Design the pin at the knee of a circuit breaker's toggle, where two pairs of links meet and two extension springs pull. From the centre plane, on each side, the upper link lies from 1.1 to 1.9 mm, the lower link from 2.1 to 2.9 mm, and a loose sleeve fills most of the space out to the spring's hook. The hooks are of 1.4 mm wire and pull at 6.45 mm with up to 104 N each; they must not wander along the pin. The switching lever's legs begin at 10.2 mm. The links swing on the pin through 8,000 operations, greased once. The yearly quantity is 200,000.

Overhung springs make bending the main load. If the upper links take it all, the moment is 104 N × 4.95 mm = 515 N·mm, which gives 194 MPa in a 3 mm pin. That is comfortable for 16MnCr5, whose hardened skin also resists the links' wear.

A collar, 4.5 mm in diameter and 2 mm wide, sits between the upper links. It cannot pass their holes, so it keeps the pin central and captive without rivets or clips.

Grooves 1.4 mm wide and 0.2 mm deep hold the hooks at 6.45 mm. They are shallow because the wire needs only a seat; the 2.6 mm core left there carries little bending, as the load enters at that point.

The ends run 2 mm past the hooks' centres, to 8.45 mm, and stay clear of the lever's legs. The blank is cold headed with its collar, and the grooves are cut before hardening.

The part in CadQuery (millimetres):

```python
"""Knee pin."""

import cadquery as cq

SIDES = (-1, 1)
PIN = 3
GROOVE_D = 2.6
GROOVE_W = 1.4
CRADLE_T = 2
SPRING_X = 6.45

KNEE_PIN = [(PIN, -SPRING_X - 2, -CRADLE_T / 2), (4.5, -CRADLE_T / 2, CRADLE_T / 2), (PIN, CRADLE_T / 2, SPRING_X + 2)]
GROOVES = [(s * SPRING_X - GROOVE_W / 2, s * SPRING_X + GROOVE_W / 2) for s in SIDES]  # for the hooks of the main springs

pin = cq.Workplane("YZ")
for d, x0, x1 in KNEE_PIN:
    pin = pin.union(cq.Workplane("YZ", origin=(x0, 0, 0)).circle(d / 2).extrude(x1 - x0))
for x0, x1 in GROOVES:
    pin = pin.cut(cq.Workplane("YZ", origin=(x0, 0, 0)).circle(PIN).circle(GROOVE_D / 2).extrude(x1 - x0))

result = pin
```
